Design the screw closure for a reusable centrifuge tube, 300,000 a year. Heights here are from the tube's rim, a flat ring 11.2 to 13 mm across. The neck has a right-handed round thread, 14 × 1.5 mm with two starts, from 0.8 to 5.3 mm below the rim; the tube widens again from 7 mm below it. A silicone ring, 10.1 mm bore, 13.4 mm outside and 1.2 mm thick, must stay in the closure when it is off, and is squeezed to 0.9 mm on the rim at 500 N mm.

In the spin the closure sees about 28,000 x g, mostly sideways. An 18.0 mm counterbore supports its side and ends 4.2 mm above the rim. Gloved users turn the closure outside the rotor, but must pull the tube out of this hole with up to 30 N. The lid leaves 22 mm above the rim. Steam at 121 °C, ethanol and bleach are routine.

Every gram here weighs about 275 N in the spin, so the closure must be small and light. Medical polypropylene is light and bears the steam and chemicals. It is injection moulded on an unscrewing core.

The skirt is 17.8 mm across at its lower edge, 0.1 mm a side inside the counterbore, and 1.9 mm thick just above that edge. The roof is 1.6 mm thick and sunk 1.7 mm below the top edge, which saves weight.

A 10.4 mm spigot stretches the silicone ring by 3% and so holds it. It clears the 11.2 mm mouth by 0.4 mm a side.

Eighteen flutes give gloves a grip. They open towards the top so that the mould can leave, and the sides have 1.5 degrees of draft. In the rotor the flutes are out of reach, so a tab rises 4.8 mm above the top edge. At its 3.2 × 9 mm root, 30 N gives 1.0 MPa. The tab ends inside the spigot's outline, which keeps sink marks off the seal's seat.

The model, in build123d:

```python
"""Cap, top upward. Z = 0 is the skirt's lower edge, 6.8 mm below the tube's rim when closed."""

from math import radians, tan
from build123d import *

THREAD_D = 14.0
CAP_D, CAP_H, CAP_DRAFT = 17.8, 11.0, 1.5
CAP_EDGE_R = 0.8
DISH_D, DISH_DEPTH, DISH_DRAFT = 15.0, 1.7, 10
CAP_DEPTH = 7.7  # the roof lies low and is no thicker than the skirt, to spare the neck in the spin
CAP_LEAD = 0.5
INSIDE_R = 0.4
FLUTES = 18
FLUTE_R, FLUTE_DEPTH, BAND_H = 1.4, 0.35, 1.0
NOTCH_R, NOTCH_DEPTH, NOTCH_H = 0.6, 0.55, 3.0  # the deeper top of each flute
TAB_T, TAB_H, TAB_DRAFT = 3.2, 6.5, 4.5
TAB_L = 9.0  # ends inside the spigot, so that no sink lies behind the sealing ring
TAB_CORNER_R, TAB_EDGE_R, TAB_ROOT_R = 2.0, 0.3, 0.4
SPIGOT_D, SPIGOT_WALL, SPIGOT_H = 10.4, 0.7, 2.2  # carries the sealing ring, clear of the mouth
SPIGOT_DRAFT, SPIGOT_R, GROOVE_R = 0.5, 0.3, 0.2
ROOF_Z = CAP_H - DISH_DEPTH


def round_corners(sketch, *corners):
    """Rounds the sketch's corner at each (point, radius)."""
    for point, radius in corners:
        fillet(sketch.vertices().sort_by_distance(point)[0], radius)


def flute(radius, depth, start):
    """A round-ended rod that lies depth deep in the cap's skirt, from the height start upward."""
    with BuildPart() as rod:
        Cylinder(radius, CAP_H + radius, align=(Align.CENTER, Align.CENTER, Align.MIN))
        Sphere(radius, arc_size2=0, align=(Align.CENTER, Align.CENTER, Align.MAX))
    return Pos(CAP_D / 2 + radius - depth, 0, 0) * Rot(0, -CAP_DRAFT, 0) * Pos(0, 0, start + radius) * rod.part


edge = (CAP_D / 2 - CAP_H * tan(radians(CAP_DRAFT)), CAP_H)
dish_root = (DISH_D / 2 - DISH_DEPTH * tan(radians(DISH_DRAFT)), ROOF_Z)
lean, spigot_z = SPIGOT_H * tan(radians(SPIGOT_DRAFT)), CAP_DEPTH - SPIGOT_H
skirt_root, spigot_root = (THREAD_D / 2, CAP_DEPTH), (SPIGOT_D / 2 - SPIGOT_WALL, CAP_DEPTH)
nose, groove_root = (SPIGOT_D / 2 - lean, spigot_z), (SPIGOT_D / 2, CAP_DEPTH)
skirt = [skirt_root, (THREAD_D / 2, CAP_LEAD), (THREAD_D / 2 + CAP_LEAD, 0), (CAP_D / 2, 0), edge]
roof = [(DISH_D / 2, CAP_H), dish_root, (0, ROOF_Z), (0, CAP_DEPTH)]
spigot = [spigot_root, (SPIGOT_D / 2 - SPIGOT_WALL + lean, spigot_z), nose, groove_root]
grooves = [flute(FLUTE_R, FLUTE_DEPTH, BAND_H), flute(NOTCH_R, NOTCH_DEPTH, CAP_H - NOTCH_H)]
with BuildPart() as tab:
    with BuildSketch(Plane.XY.offset(ROOF_Z)):
        Rectangle(TAB_T, TAB_L)
    extrude(amount=TAB_H, taper=TAB_DRAFT)
    fillet(tab.edges().group_by(Axis.Z)[-1].sort_by(SortBy.LENGTH)[:2], TAB_CORNER_R)
    flanks = tab.faces().sort_by(Axis.X)
    fillet([e for f in (flanks[0], flanks[-1]) for e in f.edges().sort_by(Axis.Z)[1:]], TAB_EDGE_R)
with BuildPart() as cap:
    with BuildSketch(Plane.XZ) as section:
        Polygon(*skirt, *roof, *spigot, align=None)
        round_corners(section, (edge, CAP_EDGE_R), (dish_root, INSIDE_R), (spigot_root, INSIDE_R),
                      (nose, SPIGOT_R), (groove_root, GROOVE_R), (skirt_root, INSIDE_R))
    revolve(axis=Axis.Z)
    # Pull tab, blended into the roof
    add(tab.part)
    floor = cap.faces().filter_by(Plane.XY).sort_by(Axis.Z)[-3]
    fillet(floor.inner_wires()[0].edges(), TAB_ROOT_R)
    # Grip
    for groove in grooves:
        with PolarLocations(0, FLUTES, start_angle=90):
            add(groove, mode=Mode.SUBTRACT)

result = cap.part
```
